An earthing clamp needs a body that surrounds a driven 9.5 mm copper-bonded rod and one bare copper wire of 2.6 to 7.4 mm, and takes the force of the bolt that presses the rod onto the wire; it slips over the rod's end, which may be spread to 10 mm. Measured from the lowest point where the wire rests, the bolt's tip must reach down to 10 mm and draw back clear of rod and thickest wire; the bolt is 5/16-18 UNC, 15.2 mm long under its head, with the last 1.5 mm unthreaded at 6.94 mm, and its axis crosses those of rod and wire. The force is 6.9 kN when fitted, without lasting change of shape, and 13.1 kN at worst, without breaking. It lies bare in damp soil for 30 years, within 22 mm across the rod and 20 mm along it, and 100,000 are needed a year.

The force has to return from wire to bolt thread around the rod, so I make a closed loop, sand-cast in bronze CuAl10, which lives with copper in soil and needs no coat. A core forms the 18 mm high opening, with 0.75 mm spare over the largest stack. Its V, rounded to 3 mm, centres every wire.

The nose under the wire bends most, so it is 4.0 mm thick at mid-length and thinner at the ends. At mid-length the opening narrows to 10.6 mm, which passes the spread rod and thickens the sides to 4.0 mm.

The end faces fall away from the parting plane for draft. The boss is milled flat 24.2 mm above the wire seat and tapped through, with 6.0 mm of full thread. Its 8.4 mm countersink lets the bolt's bare neck enter, so the tip gets down to 9.8 mm; without it the tip would stop at 10.5 mm. Reserve at the fitting force is small, so samples need a torque test.

The model, in CadQuery:

```python
"""Body."""

from math import cos, radians, tan
import cadquery as cq

INCH = 25.4
THREAD_D = 5 / 16 * INCH
WIDTH = 18.6
LENGTH = 13.8
LOOP_H = 26.3
FLANK_ANGLE = 37
NOSE_R = 5.5
BELLY = 0.8  # the nose bends most, and is this much deeper at mid-length than at its ends
BELLY_ANGLE = 43  # of the flanks at mid-length
ROOF_ANGLE = 48
CORNER_R = 7
END_CROWN = 0.6  # draft: both ends fall away from the parting plane x = 0
EDGE_R = 1.5
OPENING_W = 11.6
WAIST_W = 10.6  # at mid-length, where the cheeks are thicker and keep the rod over the wire
OPENING_H = 18
SEAT_Z = 4
ARCH_Z = SEAT_Z + OPENING_H
SEAT_R = 3
SEAT_ANGLE = 47
CHEEK_R = 8
MOUTH_R = 0.6
HEIGHT = 28.2
BOSS_D = 13.4
BOSS_SLOPE = 30
LAND_D = 9  # top of the boss, milled flat where the gate stood
BOSS_EDGE_R = 0.8
BLEND_R = 5
RIDGE_W = 2.5
RIDGE_H = 4.6
RIDGE_Z = 24.4
RIDGE_R = 1.2
RIDGE_BLEND_R = 1.5
RIDGE_PROUD = 0.3
OVERALL_L = LENGTH + 2 * RIDGE_PROUD
SINK_D = 8.4  # 90 degree countersink: starts the bolt and takes its run-out


def apex_gap(radius, angle):
    """From the apex of a V, whose flanks rise at angle, to a circle that lies in it."""
    return radius / cos(radians(angle)) - radius


def vee(width, bottom, radius, angle):
    """Corners of a V, left to right, that reaches down to bottom once its apex is rounded."""
    apex = bottom - apex_gap(radius, angle)
    top = apex + width / 2 * tan(radians(angle))
    return [(-width / 2, top), (0, apex), (width / 2, top)]


def loop_outline(nose_z, flank_angle):
    """Flat sides between a rounded nose and a rounded roof."""
    roof = [(-x, LOOP_H - z) for x, z in vee(WIDTH, 0, CORNER_R, ROOF_ANGLE)]
    points = [*vee(WIDTH, nose_z, NOSE_R, flank_angle), *roof]
    return (
        cq.Sketch()
        .polygon([*points, points[0]])
        .vertices("not <Y")
        .fillet(CORNER_R)
        .reset()
        .vertices("<Y")
        .fillet(NOSE_R)
        .reset()
    )


def opening_outline(width):
    """An arch over straight cheeks that close in to the wire seat."""
    r = width / 2
    outline = (
        cq.Workplane("XY")
        .moveTo(r, ARCH_Z - r)
        .threePointArc((0, ARCH_Z), (-r, ARCH_Z - r))
        .polyline(vee(width, SEAT_Z, SEAT_R, SEAT_ANGLE), includeCurrent=True)
        .close()
    )
    return (
        cq.Sketch()
        .face(outline.val())
        .vertices(">>Y[1]")
        .fillet(CHEEK_R)
        .reset()
        .vertices("<Y")
        .fillet(SEAT_R)
        .reset()
    )


def along_rod(end, middle):
    """A loft through the middle of the loop and out past both its ends."""
    return (
        cq.Workplane("XZ")
        .placeSketch(
            end.moved(cq.Location((0, 0, OVERALL_L / 2))),
            middle,
            end.moved(cq.Location((0, 0, -OVERALL_L / 2))),
        )
        .loft()
    )


def crowned_plan(length):
    """The room between two crowned end faces, seen along the bolt."""
    corner = length / 2 - END_CROWN
    return (
        cq.Workplane("XY", origin=(0, 0, -HEIGHT))
        .moveTo(-WIDTH, 0)
        .lineTo(-WIDTH / 2, corner)
        .threePointArc((0, length / 2), (WIDTH / 2, corner))
        .lineTo(WIDTH, 0)
        .lineTo(WIDTH / 2, -corner)
        .threePointArc((0, -length / 2), (-WIDTH / 2, -corner))
        .close()
    )


def boss_top(radius):
    """Height of the boss's cast cone at that distance from the bolt's axis."""
    return HEIGHT + (LAND_D / 2 - radius) * tan(radians(BOSS_SLOPE))


def body_casting():
    """The body before it is machined; its nose lies on the origin."""
    # Loop with a bellied nose, drafted ends and rounded edges
    casting = along_rod(loop_outline(BELLY, FLANK_ANGLE), loop_outline(0, BELLY_ANGLE))
    casting = casting.intersect(crowned_plan(LENGTH).extrude(2 * HEIGHT))
    casting = casting.faces("<Y or >Y").edges().fillet(EDGE_R)

    # Boss, blended into the roof, with a top that rises to the bolt
    boss = cq.Workplane("XY", origin=(0, 0, LOOP_H / 2)).circle(BOSS_D / 2).extrude(LOOP_H)
    casting = casting.union(boss)
    casting = casting.faces(">>Z[-2]").edges("not (>Z or |Z)").fillet(BLEND_R)
    cone = (
        cq.Workplane("XZ")
        .polyline([(0, -HEIGHT), (WIDTH, -HEIGHT), (WIDTH, boss_top(WIDTH)), (0, boss_top(0))])
        .close()
        .revolve(360, (0, 0), (0, 1))
    )
    casting = casting.intersect(cone)
    casting = casting.faces(">Z").edges("not %LINE").fillet(BOSS_EDGE_R)

    # Cored opening with a waist and rounded mouths
    casting = casting.cut(along_rod(opening_outline(OPENING_W), opening_outline(WAIST_W)))
    mouths = [wire for face in casting.faces().vals() for wire in face.innerWires()]
    casting = casting.newObject(mouths).edges().fillet(MOUTH_R)

    # Ridge on the parting plane, standing out at both ends
    ridge = (
        cq.Workplane("XY", origin=(0, 0, RIDGE_Z))
        .box(RIDGE_W, OVERALL_L, RIDGE_H)
        .edges()
        .fillet(RIDGE_R)
    )
    solids = [casting.solids().val(), ridge.solids().val()]

    def where_they_meet(edge):
        """Whether the edge lies on both the ridge and the rest of the casting."""
        middle = edge.positionAt(0.5)
        return all(solid.isInside(middle, 1e-3) for solid in solids)

    return casting.union(ridge).edges().filter(where_they_meet).fillet(RIDGE_BLEND_R)


# Milled land, and the tapped hole through the boss, aimed at the wire seat
above_land = cq.Workplane("XY", origin=(0, 0, HEIGHT)).rect(2 * WIDTH, 2 * WIDTH).extrude(HEIGHT)
body = (
    body_casting()
    .cut(above_land)
    .faces(">Z")
    .workplane(origin=(0, 0, HEIGHT))
    .cskHole(THREAD_D, SINK_D, 90, depth=HEIGHT / 2)
)

result = body
```
